- The magnet shaft of a linear motor is a thin tube, 12 mm outside and 11.5 mm inside, 308 mm long. This part ends it and gives the clamp something solid to hold.
- Finished shaft, over both ends: 336 mm.
- Clamp: a collet of 12 mm bore reaches 12 mm in from the shaft's end, and may creep 0.5 mm further as it tightens. It squeezes with about 4.5 kN in all.
- The shaft needs a positive stop against the collet's inner end until it is tight.
- A coil liner of 13.2 mm bore must pass over everything.
- The magnets repel each other. Their stack starts 26.3 mm from the shaft's end, and must be pressed together from outside while its epoxy cures.
- Thrust: 90 N either way. Keep it non-magnetic.
- 600 a year.

The collet's squeeze would crush a 0.25 mm tube wall, so the plug carries its own journal outside the tube. It is turned from 303 stainless bar, which machines well and is practically non-magnetic.

- **Journal:** 11.98 mm in diameter and 12.5 mm long, covering the collet with its full draw.
- **Collar:** 12.8 mm, 1.5 mm wide. It is too big for the collet's bore and still passes the liner with 0.2 mm all round. The tube butts against its other side, so two 14 mm heads and 308 mm of tube make 336 mm.
- **Body:** 11.35 mm over 10.5 mm, leaving 0.075 mm for adhesive. The set screw, at 0.2 N m, pushes the plug outward with about 0.2 / (0.2 × 0.006) = 167 N, and the thrust can add its 90 N. The bond sees (167 + 90) / (π × 11.35 × 10.5) = 0.69 MPa, still a small part of what a structural epoxy holds once cured. While wet it holds nothing, so a clamp over both end faces, open in the middle for the key, must keep the plugs against the tube until all the epoxy has cured.
- **Bore:** an M6 thread 13 mm deep lets a set screw press the stack. Beyond it the bore opens to 6.2 mm, so the screw runs free.

CAD program (CadQuery, mm):

```python
"""Shaft plug. Origin: the outer face."""

import cadquery as cq

LEAD_IN = 0.3
RECESS_DEEP = 5.5
COLLET_L = 7
PLUG_L = 24.5
PLUG_D = 11.35
PLUG_TAP = 13
PLUG_RELIEF = 6.2
JOURNAL_D, JOURNAL_L = 11.98, RECESS_DEEP + COLLET_L  # the collet grips the solid plug, with its full draw free
COLLAR_D, COLLAR_L = 12.8, 1.5  # the shoulders that the shaft stops on until the collets are tight; they pass through the liner
PLUG_HEAD = JOURNAL_L + COLLAR_L

journal, collar, body = JOURNAL_D / 2, COLLAR_D / 2, PLUG_D / 2

plug = (
    cq.Workplane("XZ")
    .polyline([(0, 0), (0, -PLUG_L), (body - LEAD_IN, -PLUG_L), (body, LEAD_IN - PLUG_L), (body, -PLUG_HEAD), (collar, -PLUG_HEAD),
               (collar, -JOURNAL_L), (journal, -JOURNAL_L), (journal, -LEAD_IN), (journal - LEAD_IN, 0)])
    .close()
    .revolve(360, (0, 0), (0, 1))
    .faces(">Z").workplane(origin=(0, 0, 0))
    .hole(6)  # M6, for the screw that presses the magnets together
    .faces(">Z").edges(cq.selectors.RadiusNthSelector(0))
    .chamfer(LEAD_IN)
    .faces("<Z").workplane(origin=(0, 0, 0))
    .hole(PLUG_RELIEF, PLUG_L - PLUG_TAP)
)

result = plug
```
